- Holds the ends of two sheet skirts where they meet at the corner of a rail cart, below its welded top frame.
- Datum: the skirts' lower edge, and the corner where their inner faces meet at 90 degrees.
- The frame's underside is 305 mm above the datum. The post hangs from it.
- Each skirt has two holes for M6 x 10 screws, 24 mm from the corner, at heights of 16 and 280 mm. The skirts are 3 mm thick and must come off for service.
- A horizontal rail, 30 mm high and 8 mm thick, joins the post at the bottom, behind the side skirt. At two of the cart's four corners a second one joins it behind the end skirt.
- Load: knocks from feet and trolleys only.
- Indoor hall, dust and splashes.
- 160 pieces a year.

Two skirts at a right angle ask for an equal angle, so I saw the post from 50 x 50 x 6 S235 and bend nothing. At 305 mm it reaches from the frame to the skirts' lower edge and backs the whole corner.

The 50 mm legs leave 26 mm of steel beyond each screw's centre, and their edges give the rails something to butt against. A 6 mm leg holds an M6 thread one diameter deep, which is enough for a cover. The screw reaches 7 mm past the skirt, so it fills the thread.

All four holes are tapped after welding, in a jig, so that the frame's distortion doesn't move them away from the skirts' holes. The post is painted with the frame.

CAD program (FreeCAD, mm):

```python
"""Corner post."""

import FreeCAD as App
import Part
from FreeCAD import Vector

RAIL_TOP = 20  # the wheels' flanges reach this far below the rail head; FRAME_Z and SKIRT_Z count from their lowest point
FRAME_Z = 375
SKIRT_T, SKIRT_Z = 3, RAIL_TOP + 50
POST = 50
POST_WALL = 6
POST_H = FRAME_Z - SKIRT_Z
SCREW_LOW, SCREW_HIGH, SCREW_IN = 16, 280, 27  # skirt screws: two heights over the lower edge, and the distance from the skirts' outer corner

points = [(0, 0), (POST, 0), (POST, POST_WALL), (POST_WALL, POST_WALL), (POST_WALL, POST), (0, POST), (0, 0)]
profile = Part.Face(Part.makePolygon([Vector(x, y, 0) for x, y in points]))
post = profile.extrude(Vector(0, 0, POST_H))

holes = []
for z in (SCREW_LOW, SCREW_HIGH):
    # M6
    holes.append(Part.makeCylinder(3, POST_WALL + 2, Vector(SCREW_IN - SKIRT_T, -1, z), Vector(0, 1, 0)))
    holes.append(Part.makeCylinder(3, POST_WALL + 2, Vector(-1, SCREW_IN - SKIRT_T, z), Vector(1, 0, 0)))

result = post.cut(holes)
Part.show(result)
```
